- Holds a robot's cable conduit out to the side of the elbow, so that it swings clear of the lower arm.
- Datum: midway between two M6 tapped holes, 14 mm apart, in the edge of a steel plate 25 mm thick. The holes lie in a line across the direction of reach.
- Outer end: a split clamp block, 50 x 20 mm, centred 136 mm out. Its two M6 screws stand 36 mm apart, across the reach, and come from the side away from the plate.
- Load: allow a 100 N pull from the conduit, square to the mounting edge.
- The arm moves with the elbow all day, among metal dust.
- Quantity: 400 a year.

The two mounting faces are parallel, so a flat plate does the job without a bend. It is laser-cut from 5 mm S235, tapped, tumbled and powder coated.

The pull bends it most at the two root holes: 100 x 136 = 13,600 N mm on a net width of 20 mm, which is 162 MPa against a yield of 235. A 4 mm sheet would reach 253 MPa and bend.

That covers a single hard pull. The arm swings all day, and a drilled plate bears endless pulls only to about 65 MPa, which is 40 N here. If the full 100 N can come with every swing, the plate must be made 8 mm thick, which brings it down to 63 MPa.

The outline widens from 32 mm at the root to 52 mm at the tip, to carry the 50 mm clamp. The root has two 6.6 mm clearance holes. The tip has M6 threads cut straight into the plate, so the clamp goes on from one side with no nuts to hold. The corners are rounded.

The part in FreeCAD (millimetres):

```python
"""Conduit arm."""

import math
import FreeCAD as App
import Part
from FreeCAD import Vector

Y, Z = Vector(0, 1, 0), Vector(0, 0, 1)
O = Vector(0, 0, 0)
CLEAR = {3: 3.4, 4: 4.5, 5: 5.5, 6: 6.6, 8: 9, 10: 11, 12: 13.5, 16: 17.5}
GUIDE_SPAN = 14
GUIDE_REACH = 136
GUIDE_SHEET = 5
GUIDE = [(-11, -16, 4), (GUIDE_REACH + 12, -26, 6), (GUIDE_REACH + 12, 26, 6), (-11, 16, 4)]
CONDUIT_CLAMP_SPAN = 36


def pair(centre, way, span):
    return [centre - way * (span / 2), centre + way * (span / 2)]


def outline(corners):
    """A face through corners (u, v, radius)."""
    points, bends = [Vector(u, v, 0) for u, v, radius in corners], []
    for k, (u, v, radius) in enumerate(corners):
        here = points[k]
        back = (points[k - 1] - here).normalize()
        ahead = (points[(k + 1) % len(points)] - here).normalize()
        half = back.getAngle(ahead) / 2
        leg, rise = radius / math.tan(half), radius / math.sin(half) - radius
        bends.append([here + back * leg, here + (back + ahead).normalize() * rise, here + ahead * leg])
    rim = []
    for bend, following in zip(bends, bends[1:] + bends[:1]):
        rim.append(Part.Arc(*bend).toShape())
        rim.append(Part.LineSegment(bend[-1], following[0]).toShape())
    return Part.Face(Part.Wire(rim))


def rods(points, d, height):
    return [Part.makeCylinder(d / 2, height, p, Z) for p in points]


arm = outline(GUIDE).extrude(Z * GUIDE_SHEET)
holes = rods(pair(O, Y, GUIDE_SPAN), CLEAR[6], GUIDE_SHEET)
# Tapped holes, M6 through
holes += rods(pair(Vector(GUIDE_REACH, 0, 0), Y, CONDUIT_CLAMP_SPAN), 6, GUIDE_SHEET)
for hole in holes:
    arm = arm.cut(hole)

result = arm
Part.show(result)
```
